- Emergency stop on a robot mower's roof. A slap anywhere on it must open at least one of two switches.
- Datum: the centre of the well's floor, upper face. The well is 28.8 × 81.8 mm at the floor, long side across the mower. The roof's face lies 17 mm up and falls rearward at 15°.
- Floor: 2.6 mm thick, with 7.4 mm holes 28 mm to each side and slots of 18 × 4.6 mm at 16 mm to each side.
- Return springs stand round the two holes: 10 mm outside, 8.6 inside, 14 high when fitted, 4 N each.
- Switch plungers: 6 mm across, 16 mm to each side, tops 4 mm below the datum. They open after 1 mm and travel 5. The shell floats, so they may stand up to 4.5 mm ahead of or behind centre.
- Press: 8 N at first, 20 N at the end.
- Sun and rain; must be red. 20,000 a year.

The brief asks for a large button that works when struck off centre. I mould it in red ASA, coloured right through and steady in sunlight, as a hollow cap of 28 × 78 mm with a 2.4 mm top and 2.2 mm sides.

Two stems pass loosely through the round holes. Screws and washers at their ends keep the button in, and crossed ribs round the stems sit on the springs. The rim stands 5 mm above the floor, which sets the stroke.

The stems' play lets the button rock. Pressed at one end, it tilts about the far stem. At the near plunger it sinks 5 × (16 + 28) ÷ (39 + 28) = 3.3 mm. Less 1 mm of free gap, the plunger moves 2.3 mm, and it opens at 1.

The two feet are 15.6 mm long fore and aft at their tips. A plunger 4.5 mm off centre reaches 7.5 mm with its edge, so the foot still spans it from front to back.

Pressed at a corner, the button also tips fore and aft, until a stem meets its hole and the cap's upper edge meets the well. That play is 0.4 + 0.75 mm over about 15 mm of height, a slope of 0.077. The middle of that end then sinks 5 − 14 × 0.077 = 3.9 mm, and the near foot 3.9 × 44 ÷ 67 = 2.6 mm. Over a plunger 4.5 mm off toward the other edge it is 0.1 mm less. Less the 1 mm gap, the plunger moves about 1.5 mm, and still opens.

The model, in build123d:

```python
"""Stop button. x runs rearward and z up from the lawn; the datum, the well's floor, is at z = STOP_FLOOR."""

from math import radians, tan
from build123d import *

STOP_STROKE = 5
STOP_SIZE = (28, 78)
STOP_TOP = 235
STOP_TILT = 5
STOP_FLOOR, STOP_STEM_Y, STOP_SEAT = 215, 28, 229
STOP_FOOT, STOP_FOOT_Y, STOP_FOOT_Z = (16, 2.6), 16, 212
SMALL = (2.3, 3.3, 6.4)
PIN_DRAFT = 0.55
CUT = Mode.SUBTRACT


def slope(angle):
    return tan(radians(angle))


def both(points):
    """Each point, and its twin on the other side."""
    return [(x, side * y) for x, y in points for side in (-1, 1)]


def oblong(x, y, length, width, radius=0, angle=0):
    with BuildSketch() as sketch:
        with Locations((x, y)):
            RectangleRounded(length, width, radius, rotation=angle) if radius else Rectangle(length, width, rotation=angle)
    return sketch.face()


def drafted(face, z0, z1, draft=1.0):
    """An outline at z0, drawn up or down to z1 and narrowing on the way."""
    up, height = face if face.normal_at().Z > 0 else -face, (0, 0, abs(z1 - z0))
    solid = Solid.extrude_taper(up, height, draft) if draft else Solid.extrude(up, height)
    return Pos(0, 0, z0) * (solid if (z1 > z0) == (solid.center().Z > 0) else solid.mirror(Plane.XY))


def rise(face, z0, z1, draft=1.0, mode=Mode.ADD):
    add(drafted(face, z0, z1, draft), mode=mode)


def pin(x, y, d, z0, z1, draft=PIN_DRAFT):
    """A round boss or core pin, d across at z0 and narrowing toward z1."""
    height = abs(z1 - z0)
    at = Plane((x, y, z0), x_dir=(1, 0, 0), z_dir=(0, 0, z1 - z0))
    return Solid.make_cone(d / 2, d / 2 - height * slope(draft), height, at) if draft else Solid.make_cylinder(d / 2, height, at)


def bosses(points, d, z0, z1, draft=0.75):
    """Round bosses from their roots at z0 to their tips at z1, where they are d across."""
    add([pin(x, y, d + 2 * abs(z1 - z0) * slope(draft), z0, z1, draft) for x, y in points])


def holes(points, d, z0, z1, draft=0.0):
    add([pin(x, y, d, z0, z1, draft) for x, y in points], mode=CUT)


def pilots(points, screw, z0, z1):
    """Blind holes for thread-forming screws, from their mouths at z0."""
    holes(points, screw[0], z0, z1, PIN_DRAFT)


def pair(solid):
    return [solid, solid.mirror(Plane.XZ)]


def below(solid, *planes):
    for plane in planes:
        solid = solid.split(plane, Keep.BOTTOM)
    return solid


top = Plane((0, 0, STOP_TOP), z_dir=(slope(STOP_TILT), 0, 1))
foot = STOP_FLOOR + STOP_STROKE
with BuildPart() as button:
    rise(oblong(0, 0, *STOP_SIZE, 3.5), foot, STOP_TOP + 5)
    split(bisect_by=top, keep=Keep.BOTTOM)
    fillet(button.faces().sort_by(Axis.Z)[-1].edges(), 2)
    add(below(drafted(oblong(0, 0, STOP_SIZE[0] - 4.4, STOP_SIZE[1] - 4.4, 1.5), foot, STOP_TOP + 5), top.offset(-2.4)), mode=CUT)
    # Loose stems with spring seats let it rock; a press at the middle of one end takes the near foot 2.3 mm into its switch. At a corner it also tips fore and aft and goes less deep, but still past the 1 mm that opens the switch
    bosses(both([(0, STOP_STEM_Y)]), 6.6, STOP_TOP - 1.5, STOP_FLOOR - 2.6, 0.55)
    for x, y in both([(0, STOP_STEM_Y)]):
        for angle in (0, 90):
            rise(oblong(x, y, 12, 1.6, angle=angle), STOP_TOP - 1.5, STOP_SEAT)
    add(pair(drafted(oblong(0, STOP_FOOT_Y, *STOP_FOOT), STOP_TOP - 1.5, STOP_FOOT_Z, 0.55)))
    pilots(both([(0, STOP_STEM_Y)]), SMALL, STOP_FLOOR - 3, STOP_TOP - 3.5)

result = button.part
```
